We need the piece that stiffens the free front edge of a driving robot's deck. The deck is 12 mm steel and ends in a half circle of radius 348 mm. Take that circle's centre as x = y = 0, with x to the left, y to the rear and z from the floor. The deck's underside is at z 278. In a hard stop the steering post, at y −245, pushes the deck up with about 2.5 kN.

On the left the piece must join a 10 mm side plate, whose outer face is at x 348 and whose front edge is at y −10. On the right it ends free where the half circle ends. Steered parts pass outside radius 352 and below z 236.

A spring is hooked on from outside with a puller. That needs a clear way from z 251 up to the deck, from 28° ahead of the x axis back to the side plate. Indoor use, painted, 200 a year.

A plate edge that bends up and down wants depth, so I hang a flange under it: 4 mm thick and 38 mm high, from z 240 to the deck. It follows the deck's edge at radius 348, where it can be welded all along except at the puller's opening, and stays inside the steered parts.

S235 welds readily to the deck. The piece is a flat strip about 1,077 mm long, laser-cut and then rolled to one radius, so it needs no tool of its own.

The puller's way is cut in the flat strip too. From 30° ahead of the x axis everything above z 250 is removed. I don't end the strip there, because the flange would then stop short of the side plate. A bar 10 mm high carries on under the opening and ties it to the plate's front edge. The rim therefore sweeps 178.3°, not a full half circle.

The model, in CadQuery:

```python
"""Rim."""

import math
import cadquery as cq

NOSE_Y = -140
DECK_Z = 290
DECK_T = 12
DECK_R = 348
UNDER_DECK = DECK_Z - DECK_T
RIM_Z, RIM_T, RIM_WINDOW, RIM_BAR_H = 240, 4, -30, 10  # from this angle on, only a bar under the window goes on to the left skirt
SKIRT_STEP_Y = -150
RIM_END = math.degrees(math.asin((SKIRT_STEP_Y - NOSE_Y) / (DECK_R - RIM_T)))

rim = (
    cq.Workplane("XZ")
    .moveTo(-DECK_R, RIM_Z)
    .rect(RIM_T, UNDER_DECK - RIM_Z, centered=False)
    .revolve(180 + RIM_END, (0, 0, 0), (0, 1, 0))
)
window = (
    cq.Workplane("XZ")
    .moveTo(DECK_R - 10, RIM_Z + RIM_BAR_H)
    .rect(20, UNDER_DECK - RIM_Z - RIM_BAR_H, centered=False)
    .revolve(-RIM_WINDOW, (0, 0, 0), (0, 1, 0))
    .rotate((0, 0, 0), (0, 0, 1), RIM_WINDOW)
)

result = rim.cut(window)
```
